Left palm of a robot hand that carries 5 kg, centred 80 mm from the wrist flange and at times held out level; 60 a year, splash water. Zero is the wrist flange's centre, z towards the arm, x out of the back of the hand, y towards the little finger.

- Flange: 20 mm pilot bore, four M5 screws on a 31.5 mm circle, at 45 degrees to x and y; a 3 mm cable comes through the middle.
- Finger pivots (y, z): (-28.5, -97), (-9.5, -100), (9.5, -97), (28.5, -92). Fingers are 17 mm wide and bend towards -x.
- Each servo's case, 13 (x) by 14 by 28 mm, begins 10 mm above its pivot, centred on x = 0, with an M2 thread in its -x face 22 mm above the pivot.
- Thumb servo: the same, pivot at (0, -22, -34), case towards +y.
- Circuit board: 40 x 14, along y, centred at (-5, 1, -50), holes 34 apart, a coil beneath, at y = -6.5, in a room of 13 x 12 x 5 that it must not fill.
- Lid: meets the palm at x = 7, with M3 screws at (-30, -52) and (29, -44).

Five servos, a board and a cable have to lie in one hand-sized block, with pockets that run into one another. Powder-printed PA12 gives these shapes without tools and is tough enough for the load.

The palm is open at the back, so servos and board drop in from one side. The servos lie against a wall at x = -6.5, the fingers' four in pockets 14.4 mm wide. An M2 screw from the palm side holds each, with 3 mm of nylon under its head. The thumb's servo lies in the open room for cable and board, where its screw alone would let it turn: 300 N of clamping holds about 0.3 N m by friction, and the thumb presses with 1.2 N m or more. So a rib stands on each side of that case, 0.2 mm off it, from y = -12 to 18: above it 4 mm thick and 6 mm high, below it 1.5 mm thick and 3 mm high, which is all that the board and the servo's lead leave. The lower rib is too weak alone: with the thumb straight, up to 2.4 N m reaches the case and bends that rib at over 60 MPa, and printed PA12 breaks at about 48. So the case is also bonded to the wall and both ribs with epoxy, on roughened faces. On the wall's 12 x 28 mm alone, 2.4 N m is a shear of 1.4 MPa, and such a bond holds 3 or more. This servo can then be changed only together with the palm. The board stands on two 5 mm bosses, and its coil sinks into a pocket below. The palm doesn't keep splash water off it: there are gaps of 3 and 6 mm beside the thumb's servo, which its ribs close only in part, and a corner of the board stands in that opening. So I ask the board's designer for a protective coating on both sides, over its solder joints too but not in its sockets, before it goes in. Once the plugs are in, soft silicone seals them.

At the flange I use a 19.8 mm spigot and metal inserts for the M5 screws, in holes 10 mm deep, since threads in nylon would strip. With 50 N held out 80 mm away, 4 N m pulls about 90 N on each of two inserts. A 13 mm bore lets the cable through with its plug contacts on.

CAD program (build123d, mm):

```python
"""Left palm."""

import math
from functools import cache
from build123d import *

CLEAR = {2: 2.4, 2.5: 2.9, 3: 3.4, 4: 4.5, 5: 5.5, 6: 6.6, 8: 9}  # ISO 273, medium
HEAD = {2: 3.8, 2.5: 4.5, 3: 5.5, 4: 7, 5: 8.5, 6: 10, 8: 13}  # ISO 4762
HAND_CIRCLE, HAND_PILOT = 31.5, 20  # ISO 9409-1-31.5-4-M5
KNUCKLES = ((-28.5, -97), (-9.5, -100), (9.5, -97), (28.5, -92))
THUMB_AT = (0, -22, -34)
SERVO_X = 6.5
SERVO_Y = 7
SERVO_Z = (10, 38)
SERVO_BOLT = 22
THUMB_RIB_Y, THUMB_RIBS = (-12, 18), ((1, 4, 6), (-1, 1.5, 3))  # beside the thumb servo's case, which is bonded between them: their span, and each one's side, thickness and height
HUB_BOARD_AT = (1.5 - SERVO_X, 1, -50)
HUB_BOLTS = 34
HUB_COIL_X, HUB_COIL_ROOM = -7.5, (13, 12, 5)  # the converter's coil: its place along the board, and its room under it in the palm
HAND_SCREWS, HAND_SEAM, HAND_BASE, SERVO_SEAT = ((-30, -52), (29, -44)), 7, -15, 9.5
PALM_ROWS = ((-91, (-12.5, 12), -40, 40, 8, 8), (-62, (-14, 14.5), -41, 41, 11, 11), (-34, (-15, 16), -34, 36, 13, 13), (-16, (-20, 20), -23, 24, 19, 19), (0, 22, -22, 22, 22, 22))
UP = (Align.CENTER, Align.CENTER, Align.MIN)
X, Y, Z = Vector(1, 0, 0), Vector(0, 1, 0), Vector(0, 0, 1)
ADD = Mode.ADD
CUT = Mode.SUBTRACT
ACROSS = {"X": Plane.YZ, "Y": Plane.XZ, "Z": Plane.XY}  # sketches in (y, z), (x, z) and (x, y)


def frame(origin, z=Z, x=None):
    return Plane(Vector(origin), x_dir=x, z_dir=z).location


def ring_of(at, circle, count, phase=0.5):
    """Places on a bolt circle; with the usual phase the x axis runs between two of them."""
    return [at * Rot(0, 0, (k + phase) * 360 / count) * Pos(circle / 2, 0, 0) for k in range(count)]


def pins(places, d, low, high, mode=ADD):
    """A cylinder on the z axis of each place."""
    with Locations(*[at * Pos(0, 0, low) for at in places]):
        Cylinder(d / 2, high - low, align=UP, mode=mode)


def block(xs, ys, zs, mode=ADD):
    with Locations(tuple(sum(span) / 2 for span in (xs, ys, zs))):
        Box(*[abs(b - a) for a, b in (xs, ys, zs)], mode=mode)


def outline(points):
    """A sketch through corners (u, v), or (u, v, radius) where they are rounded."""
    if sum(a[0] * b[1] - a[1] * b[0] for a, b in zip(points, [*points[1:], points[0]])) < 0:
        points = points[::-1]
    with BuildSketch() as sketch:
        Polygon(*[p[:2] for p in points], align=None)
        for p in points:
            if len(p) > 2:
                fillet(sketch.vertices().sort_by_distance((p[0], p[1], 0))[0], p[2])
    return sketch.sketch


def slab(axis, sketch, span, mode=ADD):
    """Extrudes a sketch along an axis, from one coordinate to the other."""
    way = {"X": X, "Y": Y, "Z": Z}[axis]
    extrude(Pos(way * min(span)) * (ACROSS[axis] * sketch), amount=abs(span[1] - span[0]), dir=way, mode=mode)


def corner_edges(a, c, b, full, crease):
    """The corner c, rounded from a to b; a creased one is two flatter curves that meet at an angle."""
    p, q = a + (c - a) * full, b + (c - b) * full
    if crease is None:
        return [Edge.make_bezier(a, p, q, b)]
    ridge = (a + b + (p + q) * 3) / 8
    ridge += (c - ridge) * crease / 4
    before, after = (((end + near * 2 + far) / 4) * (1 - crease) + ((end + near) / 4 + ridge / 2) * crease for end, near, far in ((a, p, q), (b, q, p)))
    return [Edge.make_bezier(a, (a + p) / 2, before, ridge), Edge.make_bezier(ridge, after, (b + q) / 2, b)]


def section(full, z, x0, x1, y0, y1, fx, fy, bx, by, crease=None):
    """A rounded oblong at height z; full is 0.55 for corners that are quarter ellipses, more for fuller ones."""
    flat = min(3, (x1 - x0) / 12)  # the least that is left between two corners
    fx, bx = (max(min(r, (x1 - x0 - flat) / 2), 0.4) for r in (fx, bx))
    fy, by = (max(r * min(1, (y1 - y0 - flat) / (fy + by)), 0.4) for r in (fy, by))
    corners = [((x1 - fx, y0), (x1, y0), (x1, y0 + fy)), ((x1, y1 - by), (x1, y1), (x1 - bx, y1)), ((x0 + bx, y1), (x0, y1), (x0, y1 - by)), ((x0, y0 + fy), (x0, y0), (x0 + fx, y0))]
    corners = [[Vector(*p, z) for p in corner] for corner in corners]
    edges = []
    for (a, c, b), following, sharp in zip(corners, [*corners[1:], corners[0]], (crease, None, None, crease)):
        edges += [*corner_edges(a, c, b, full, sharp), Edge.make_line(b, following[0])]
    return Wire(edges)


def faired(rows, count=200):
    """Many rows at even steps, on curves that pass through the given ones and never overshoot them."""
    pair = lambda v, sign=1: v if isinstance(v, tuple) else (sign * v, v)
    rows = [(z, *pair(x, -1), y0, y1, *pair(f), *pair(b), *crease) for z, x, y0, y1, f, b, *crease in rows]
    steps = [math.hypot(b[0] - a[0], max(abs(v - u) for u, v in zip(a[1:5], b[1:5]))) for a, b in zip(rows, rows[1:])]
    rates = [[(v - u) / h for u, v in zip(a, b)] for a, b, h in zip(rows, rows[1:], steps)]
    slopes = [rates[0], *([2 * p * q / (p + q) if p * q > 0 else 0 for p, q in zip(a, b)] for a, b in zip(rates, rates[1:])), rates[-1]]
    out = []
    for i in range(count + 1):
        s, k = i * sum(steps) / count, 0
        while k < len(steps) - 1 and s > steps[k]:
            s, k = s - steps[k], k + 1
        t, h = s / steps[k], steps[k]
        out.append([(1 + 2 * t) * (1 - t) ** 2 * a + t * (1 - t) ** 2 * h * p + t * t * (3 - 2 * t) * b + t * t * (t - 1) * h * q for a, b, p, q in zip(rows[k], rows[k + 1], slopes[k], slopes[k + 1])])
    return out


@cache
def body(rows, wall=0.0, shut=(False, False), full=0.5523):
    """A smooth solid through rows. With a wall: the room inside it, which runs past an end that is not shut. A negative wall grows it."""
    fine, moved = faired(rows), []
    for a, row, b in zip([fine[0], *fine], fine, [*fine[1:], fine[-1]]):
        inward = [wall * math.hypot(1, (b[i] - a[i]) / (b[0] - a[0])) for i in range(1, 5)]
        moved.append([row[0], *[v + w * sign for v, w, sign in zip(row[1:5], inward, (1, -1, 1, -1))], *[r - wall for r in row[5:9]], *row[9:]])
    moved = [r for r in moved if rows[0][0] + wall * shut[0] - 1e-6 <= r[0] <= rows[-1][0] - wall * shut[1] + 1e-6]
    count = 2 * len(rows) + 2
    picked = [moved[round(k * (len(moved) - 1) / count)] for k in range(count + 1)]
    for k, way in ((0, -1), (-1, 1)):
        if wall > 0 and not shut[k]:
            picked[k] = [picked[k][0] + way * 0.3, *picked[k][1:]]
    return Solid.make_loft([section(full, *r) for r in picked])


def hand_bolts(z):
    return ring_of(Pos(0, 0, z), HAND_CIRCLE, 4)


SERVO_SCREW = frame((-SERVO_SEAT, 0, SERVO_BOLT), -X)
FINGER_SEATS = [Pos(0, y, z) for y, z in KNUCKLES]
SWING_SEAT = frame(THUMB_AT, Y, X)
LID_SCREWS = [frame((HAND_SEAM, y, z), X) for y, z in HAND_SCREWS]
HUB_PLACE = frame(HUB_BOARD_AT, X, Y)
HUB_SCREWS = [HUB_PLACE * Pos(s * HUB_BOLTS / 2, 0, 0) for s in (1, -1)]


def servo_socket(seats):
    for at in seats:
        with Locations(at * Pos(0, 0, SERVO_Z[0] - 2)):
            Box(2 * SERVO_X, 2 * SERVO_Y + 0.4, SERVO_Z[1] - SERVO_Z[0] + 2.2, align=UP, mode=CUT)
    screws = [at * SERVO_SCREW for at in seats]
    pins(screws, CLEAR[2], SERVO_X - SERVO_SEAT, 0, CUT)
    pins(screws, HEAD[2] + 0.8, 0, 12, CUT)


def hand_cuts():
    """Room for the fingers and the thumb to move."""
    for y, z in KNUCKLES:
        block((-30, 30), (y - 9.5 - 9 * (y < -20), y + 9.5 + 9 * (y > 20)), (-120, z + SERVO_Z[0] - 0.5), CUT)
    block((-40, SERVO_SEAT + 1), (-60, THUMB_AT[1] + SERVO_Z[0]), (THUMB_AT[2] - SERVO_SEAT - 3.5, THUMB_AT[2] + SERVO_SEAT + 0.6), CUT)


with BuildPart() as part:
    add(body(PALM_ROWS))
    pins([Location()], HAND_PILOT - 0.2, 0, 2)
    block((HAND_SEAM, 30), (-60, 60), (-120, HAND_BASE), CUT)
    slab("X", outline([(-12, HAND_BASE), (18, HAND_BASE), (26, -36), (26, -52), (35, -52), (35, -59), (-35, -59), (-35, -57), (-24, -57), (-24, -46), (-12, -46)]), (-SERVO_X, 30), CUT)
    for at in [*FINGER_SEATS, SWING_SEAT]:
        with Locations(at * Pos(SERVO_X, 0, SERVO_Z[0] - 2)):
            Box(2 * SERVO_X, 2 * SERVO_Y + 0.4, SERVO_Z[1] - SERVO_Z[0] + 6 * (at is not SWING_SEAT), align=UP, mode=CUT)
    servo_socket([*FINGER_SEATS, SWING_SEAT])
    for side, thick, high in THUMB_RIBS:
        face = THUMB_AT[2] + side * (SERVO_Y + 0.2)
        block((-SERVO_X, high - SERVO_X), THUMB_RIB_Y, (face, face + side * thick))
    pins(LID_SCREWS, 8, -HAND_SEAM - SERVO_X, 0)
    pins(LID_SCREWS, 4, -7, 0, CUT)
    pins(HUB_SCREWS, 5, -1.5, 0)
    pins(HUB_SCREWS, 1.7, -6, 0, CUT)
    with Locations(HUB_PLACE * Pos(HUB_COIL_X, 0, -HUB_COIL_ROOM[2])):
        Box(*HUB_COIL_ROOM, align=UP, mode=CUT)
    pins([Location()], 13, HAND_BASE - 1, 2, CUT)
    pins(hand_bolts(0), 6, -10, 0, CUT)
    hand_cuts()

result = part.part
```
